- Holds down the sheet-steel lid of an outdoor electrics box, from inside the wall.
- Datum: the lid's underside. The wall's top edge is 2 mm below it, with a foam seal squeezed between.
- The wall is 2 mm thick and has a 4.5 mm hole, 9 mm below the datum. An M4 screw comes through it from outside.
- The screw must be removable many times, with no loose nut inside.
- Everything more than 20 mm below the datum stays free for wiring.
- The only load is the seal's push and shaking on rough ground.
- 1200 a year.

The screw is horizontal and the lid is flat, so the tab is a small angle: one leg is welded under the lid, the other hangs against the wall. It is 1.5 mm DC01 sheet, laser-cut and folded once, which welds easily to a thin lid.

Both legs are 16 mm long and 20 mm wide, so the tab ends 4 mm above the wiring space. A captive thread comes from a self-clinching M4 nut, pressed into a 5.4 mm hole 9 mm below the lid. The nut's body, 7.9 mm across, stays 2 mm clear of the bend, so it seats on flat metal. Below the hole 4.3 mm of sheet remain.

Because the screw fixes the height, it also sets how far the foam is squeezed, and nobody can overtighten the seal. The tab is coated with the lid.

The model, in CadQuery:

```python
"""Lid tab. An angle under the lid, against a wall at x = 0."""

import cadquery as cq

CLINCH_HOLE = {3: 4.2, 4: 5.4, 5: 6.4, 6: 8.75}
BOX_Z = (300, 391)
LID_T = 1.5
LID_SCREW_Z = 384
LID_TAB = (16, 20)
FOAM_FITTED = 2
LID_Z = BOX_Z[1] + FOAM_FITTED

TAB_SECTION = [
    (0, 0),
    (LID_TAB[0], 0),
    (LID_TAB[0], -LID_T),
    (LID_T, -LID_T),
    (LID_T, -LID_TAB[0]),
    (0, -LID_TAB[0]),
]

# A folded strip, with an inside radius of one thickness.
tab = (
    cq.Workplane("XZ")
    .polyline(TAB_SECTION)
    .close()
    .extrude(LID_TAB[1] / 2, both=True)
    .edges("<X and >Z")
    .fillet(2 * LID_T)
    .edges(cq.selectors.NearestToPointSelector((LID_T, 0, -LID_T)))
    .fillet(LID_T)
)

clinch_hole = (
    cq.Workplane("YZ")
    .center(0, LID_SCREW_Z - LID_Z)
    .circle(CLINCH_HOLE[4] / 2)
    .extrude(LID_T)
)

result = tab.cut(clinch_hole)
```
